- Window of a three-port glove cabinet, and its lid: two people lift it off to bring in instruments. 80 a year.
- Datum: centre of the cabinet's front opening, in mm. The opening is 1066 × 540.
- A sponge gasket, 1144 × 612 outside, seals round it. 24 M6 studs at 138 × 145 pitch, 1104 × 580 overall, clamp the pane with 120 N each.
- Three arm ports at x 0 and ±312, 98 below centre. At each, an outer and an inner ring sandwich the pane. The outer ring's bore needs 198 clear; the inner ring's throat is narrower, 176. Eight M4 screws join them on a 228 circle, the first at 22.5°. O-rings seal on both faces, on a circle 209 across.
- Users look through it at their work.
- Inside 37 °C and 60% humidity, at worst 1 kPa; wiped with detergent and bleach.

It has to be clear, flat and stiff enough for the gasket, and light enough to lift. Clear 10 mm acrylic does this at about 7.3 kg without the rings. It withstands detergent and diluted bleach, but alcohol can craze it and must stay off the pane.

The ports decide the strength. Stud rows are 580 mm apart, so at 1 kPa a plain strip sees 0.001 × 580² / 8 / (10² / 6) = 2.5 MPa. Across the ports only 472 of the opening's 1066 mm are left, which raises it to under 6 MPa. That is still low for acrylic.

The outline is 1148 × 616 mm, 2 mm beyond the gasket on every side. Stud holes are 7.5 mm for M6, because one rigid sheet has to slide over 24 studs at once, and 0.75 mm all round absorbs their errors.

The port holes are 198 mm, so 3.5 mm of flat face remains between the hole and the O-ring's groove. All holes and the outline are routed in one setting, which keeps ports and studs true to each other.

CAD program (CadQuery, mm):

```python
"""Front pane."""

from math import cos, radians, sin
import cadquery as cq

M4_FREE = 4.5
PANE = (1148, 616)
PANE_T = 10
KNOB_PITCH = (138, 145)
STUD_FREE = 7.5
KNOBS = [(i * KNOB_PITCH[0], j * KNOB_PITCH[1]) for j in range(2, -3, -1) for i in range(-4, 5) if abs(i) == 4 or abs(j) == 2]
PORT_PITCH, PORT_DROP = 312, 98
PORTS = [(i * PORT_PITCH, -PORT_DROP) for i in (-1, 0, 1)]
BORE_R = 99
RING_SCREWS = [(114 * cos(radians(a + 22.5)), 114 * sin(radians(a + 22.5))) for a in range(0, 360, 45)]


def shifted(points, by):
    return [(x + by[0], y + by[1]) for x, y in points]


pane = (
    cq.Workplane("XY")
    .box(*PANE, PANE_T, centered=(True, True, False))
    .edges("|Z")
    .fillet(12)
    .faces(">Z")
    .workplane(origin=(0, 0, PANE_T))
    .pushPoints(KNOBS)
    .hole(STUD_FREE)
    .pushPoints(PORTS)
    .hole(2 * BORE_R)
    .pushPoints([p for port in PORTS for p in shifted(RING_SCREWS, port)])
    .hole(M4_FREE)
)

result = pane
```
